Packing round a valve's 18 mm stem is squeezed by this ring, which passes on up to 3.6 kN from a gland flange above. Heights count from the top of the packing. The packing fills a 28 mm bore round the stem; that bore widens to 33 mm at 8 mm up and ends at 12 mm. The flange has a 21 mm stem hole and a downward-facing cone, 29 mm across at its mouth 23.5 mm up, rising inwards at 20 degrees from level. Its two nuts are seldom tightened evenly. As the packing wears, the ring must follow it down 7.5 mm, and even then a fitter must be able to pull it out with pliers. It may meet water, steam or mild chemicals. Yearly need: 3,000.

Uneven nuts tilt the flange, and a flat-topped ring would tilt with it and rub the stem. The top is therefore part of a ball of 36 mm radius, which touches the 20 degree cone on a circle of 36 × 2 × sin 20° = 24.6 mm, between the stem hole and the cone's mouth.

The nose is 27.8 mm across, 0.1 clear a side in the box, while the 18.5 bore is 0.25 clear of the stem. The box guides the ring, so it stays off the stem.

The nose is 15.5 mm long. That puts the 32 mm collar 7.5 above the floor of the widened mouth, which is the travel asked for. With all of it used, the collar's rim still stands 3.2 mm above the box for the pliers.

It is turned from 304 bar, nose and bore first, then the ball from the finished nose.

CAD program (CadQuery, mm):

```python
"""Gland ring. About the face that bears on the packing."""

import cadquery as cq
from math import cos, radians, sqrt, tan

EDGE = 0.5
BOX_BORE = 28
BOX_FLOOR_Z = 100
MOUTH_Z = 128
PACKING_T, PACKING_RINGS = 4, 5  # braid of 5 x 5, which the gland squeezes to this height and onto the stem
GLAND_Z = 149
RING_Z = BOX_FLOOR_Z + PACKING_RINGS * PACKING_T
GLAND_HUB_D, GLAND_HUB_H = 32, 5.5  # the gland ring's collar continues the hub downward
TAKE_UP = 7.5  # one and a half packing widths; when it is used up, the collar still stands 3 above the box for pliers
RING_D, RING_BORE, RING_NOSE_L = BOX_BORE - 0.2, 18.5, MOUTH_Z + TAKE_UP - RING_Z
BALL_R, CUP_D, CUP_ANGLE = 36, 29, 20  # the ring's ball top lies in a cone in the hub, so uneven nuts don't cock it
CUP_SLOPE = tan(radians(CUP_ANGLE))
BALL_Z = GLAND_Z - GLAND_HUB_H + CUP_D / 2 * CUP_SLOPE - BALL_R / cos(radians(CUP_ANGLE))


def ball_top(d):
    """The point of the gland ring's ball at a diameter, as (diameter, height above the packing)."""
    return d, BALL_Z + sqrt(BALL_R ** 2 - (d / 2) ** 2) - RING_Z


outline = [(d / 2, z) for d, z in (ball_top(RING_BORE), (RING_BORE, 0), (RING_D - 2 * EDGE, 0), (RING_D, EDGE), (RING_D, RING_NOSE_L),
                                   (GLAND_HUB_D - 2 * EDGE, RING_NOSE_L), (GLAND_HUB_D, RING_NOSE_L + EDGE), ball_top(GLAND_HUB_D))]
mid_d, mid_z = ball_top((RING_BORE + GLAND_HUB_D) / 2)
follower = (
    cq.Workplane("XZ")
    .polyline(outline)
    .threePointArc((mid_d / 2, mid_z), outline[0])
    .close()
    .revolve(360, (0, 0, 0), (0, 1, 0))
)

result = follower
```
